- Spacer that hangs a thruster under a 15 mm plastic deck on an underwater vehicle.
- The deck's underside is 122 mm above the thruster's axis, and the thruster's mounting pad is 58 mm above it.
- The pad has two round bosses, 12 mm across and 20 mm apart along the thrust direction, with M5 threads. Two long screws come down through the deck into them.
- Springs under the screw heads keep at least 500 N in each screw.
- Thrust is 65 N and reverses often.
- Sea water from 4 to 30 °C, years of immersion.
- 80 a year.

Reversing thrust tries to rock the spacer on the deck: 65 × 122 mm is 7.9 N m. I therefore make it widest at the deck, 44 mm along the thrust, and 36 mm at the pad, whose bosses span 32 mm. Over the wide end's flat, each screw must hold about 200 N to stop it tipping, and an estimated 260 N in a sudden reversal. Both are well under the 500 N available.

It is routed from 20 mm acetal sheet, 64 mm high to fill the gap. Acetal takes up little water, so the clamped length changes little, and it needs no coating. A metal block would need protection against corrosion beside the steel screws.

Two 5.5 mm holes run the full height, with 7 mm of material on each side across the thickness and, at the pad, 5 mm toward the ends. At nearly twelve diameters deep a drill wanders, so they are drilled from both ends.

CAD program (FreeCAD, mm):

```python
"""Pylon. y = 0 is the thruster's pad, 58 mm above the thruster's axis; y points up to the deck and x along the thrust."""

import FreeCAD as App
import Part
from FreeCAD import Vector

Y = Vector(0, 1, 0)
SIDES = FORE, AFT = (-1, 1)
PYLON_H = {FORE: 19, AFT: 64}
PAD_PITCH = 20
CLAMP_T = 20
CLEAR = {3: 3.4, 4: 4.5, 5: 5.5, 6: 6.6, 8: 9}


def both_ways(half):
    """The corners at +x, completed about the y axis."""
    return half + [(-x, y) for x, y in reversed(half)]


height = PYLON_H[AFT]
thickness = CLAMP_T

corners = [Vector(x, y, -thickness / 2) for x, y in both_ways([(18, 0), (22, height)])]
face = Part.Face(Part.makePolygon(corners + corners[:1]))
pylon = face.extrude(Vector(0, 0, thickness))

# the four corner edges along z
edges = [e for e in pylon.Edges if abs(e.CenterOfMass.z) < 1e-6]
pylon = pylon.makeFillet(2, edges)

holes = [Part.makeCylinder(CLEAR[5] / 2, height, Vector(s * PAD_PITCH / 2, height, 0), -Y) for s in SIDES]

result = pylon.cut(holes)
Part.show(result)
```
